A heated wafer holder slides about a workbench all day. This part is its foot, and closes the wiring bay in the round housing above.

Datum: the housing's underside and axis, seen from above.
- Housing: flat seat, 83 to 100 mm across, with M4 threads 8 mm deep at 45.75 mm radius, at 30°, 150° and 270°.
- A 6 mm bolt tail on the axis ends 1.7 mm below the datum.
- A 5 mm reset pin at x 19, y 4 ends 8.5 mm below it. A finger pushes it up 2.5 mm; the bench must never touch it.
- Hands press with 50 N up to 98 mm from the axis; the holder mustn't tip.
- Higher up, an arm 115 mm wide for a waffle tray reaches 198 mm from the axis, towards minus x.
- The other parts weigh 2.1 kg; the total limit is 3 kg.
- Room: 230 mm across, 24 mm high.
- Touchable metal is earthed, through the housing.
- 100 a year; lathe swing 250 mm.

Tipping sets the width. The 203.2 mm disc has a 2 mm radius at its heel, so it touches the bench out to 99.6 mm, beyond the 98 mm where hands press. The tray arm overhangs that by 98.4 mm: 2.7 x 9.81 x 99.6 / 98.4 = 27 N at its end tips the holder, or less, as the arm's own weight leans that way. Hands must keep off the arm, and it needs a marking that says so. The disc fits the lathe, and is turned from 6061-T6, drilled and anodised. Its 228 cm³ weigh 0.62 kg; in steel, 1.8 kg would break the limit.

The 10 mm thickness keeps the reset pin 1.5 mm off the bench. A relief underneath, 170 mm across and 4 mm deep, saves 0.25 kg, leaves an outer ring to slide on and takes the screw heads. The pressed pin ends flush with its roof, so a fingertip completes the stroke.

If the rim took all 76.5 N of hand load and weight, 50 mm outside the housing, a 100 mm wide strip of the remaining 6 mm would see 76.5 x 50 / 600 = 6.4 MPa.

A pocket 3 mm deep clears the bolt tail by 1.3 mm. Anodising insulates, so earthing relies on the screws and needs testing. On an anodised roof their heads couldn't be trusted to earth the base, so a spot 10 mm across, round the screw hole at 30°, is masked underneath before anodising and stays bare for the 7.6 mm head. The housing's designer is asked to keep the M4 thread above it bare too, over its full 8 mm; without that, the earth path isn't sure to get past the screw.

The part in FreeCAD (millimetres):

```python
"""Base. z = 0 is the bench; the housing's underside, the datum, is at z = BASE_T."""

import FreeCAD as App
import Part
from FreeCAD import Vector
from math import cos, radians, sin

BASE_D, BASE_T, BASE_ROUND, BASE_HEEL = 203.2, 10, 5, 2
RELIEF_D, RELIEF_H, TAIL_ROOM_D, TAIL_ROOM_H = 170, 4, 20, 3  # it slides on its outer ring; a pocket clears the bolt's tail
BODY_D = 100
SKIRT_D = 83
RESET_HOLE = 5.5


def polar(r, angle):
    return r * cos(radians(angle)), r * sin(radians(angle))


BASE_SCREWS = [polar((BODY_D + SKIRT_D) / 4, a) for a in (30, 150, 270)]  # the one at 30 degrees earths the base: a spot 10 mm across round it stays bare underneath
CUTOUT = (19, 4)
BASE_HOLES = [(4.5, BASE_SCREWS), (RESET_HOLE + 0.5, [CUTOUT])]

base = Part.makeCylinder(BASE_D / 2, BASE_T)
base = base.makeFillet(BASE_ROUND, [e for e in base.Edges if e.CenterOfMass.z > BASE_T - 0.01])
base = base.makeFillet(BASE_HEEL, [e for e in base.Edges if e.CenterOfMass.z < 0.01])

cuts = [
    Part.makeCylinder(RELIEF_D / 2, RELIEF_H),
    Part.makeCylinder(TAIL_ROOM_D / 2, TAIL_ROOM_H, Vector(0, 0, BASE_T - TAIL_ROOM_H)),
]
for d, spots in BASE_HOLES:
    for x, y in spots:
        cuts.append(Part.makeCylinder(d / 2, BASE_T + 2, Vector(x, y, -1)))
for c in cuts:
    base = base.cut(c)

result = base.removeSplitter()
Part.show(result)
```
